- Twelve leads leave a hand-worn drive unit over a flat tongue at the wrist. This part holds them there, so that a snagged lead doesn't pull on the motors.
- Datum: the tongue's top face, z 0, and its centre line.
- The leads are 1 mm thick and lie side by side on the tongue, within 14.8 mm either side of the centre line.
- A rubber pad, 2 mm thick, goes between this part and the leads. They should sink into it by a quarter of its thickness.
- Two round bosses on the tongue, 7 mm across and 3.5 mm high, stand 19.5 mm either side of the centre line, with M2.5 threads.
- It comes off when a drive is changed.
- 40 a year.

The grip on the leads should not depend on how hard someone turns a screw. So the bar's ends land on the two bosses, and its height alone sets the squeeze. Between the bosses it reaches 1 mm lower, to 2.5 mm above the tongue. With the 2 mm pad that leaves 0.5 mm for 1 mm leads, and they sink 0.5 mm into the rubber, the quarter asked for.

This lower part is 31.4 mm long. It covers all twelve leads and leaves 0.3 mm to each boss, so it drops in freely. The screws centre the bar, since they have only 0.2 mm of play to each side in their holes.

The bar is 7 mm wide, like the bosses, with round ends. It is 4.5 mm thick over the bosses and 5.5 mm between them. Two 2.9 mm holes take the M2.5 screws. It is printed in PA12 powder, and no face needs machining.

CAD program (CadQuery, mm):

```python
"""Cable clamp. The tongue's top face lies at z = DECK_TOP (16.5) here, and its centre line at y = 0."""

import cadquery as cq

PAD_T = 2
DECK_Z = 12
DECK_T = 4.5
DECK_TOP = DECK_Z + DECK_T
SCREW_HOLE = 2.9
CLAMP_LENGTH = 7
CLAMP_TOP = 24.5
CLAMP_SCREWS = (-19.5, 19.5)
CLAMP_HALF = 15.7
CLAMP_GAP = 0.5


def level(z):
    return cq.Workplane("XY", origin=(0, 0, z))


def span(pair):
    return pair[1] - pair[0]


bar = (
    level(DECK_TOP + 3.5)
    .slot2D(span(CLAMP_SCREWS) + CLAMP_LENGTH, CLAMP_LENGTH, 90)
    .extrude(CLAMP_TOP - DECK_TOP - 3.5)
)
block = (
    level(DECK_TOP + CLAMP_GAP + PAD_T)
    .rect(CLAMP_LENGTH, 2 * CLAMP_HALF)
    .extrude(CLAMP_TOP - DECK_TOP - CLAMP_GAP - PAD_T)
)
screw_holes = (
    level(DECK_TOP)
    .pushPoints([(0, y) for y in CLAMP_SCREWS])
    .circle(SCREW_HOLE / 2)
    .extrude(CLAMP_TOP - DECK_TOP)
)

result = bar.union(block).cut(screw_holes)
```
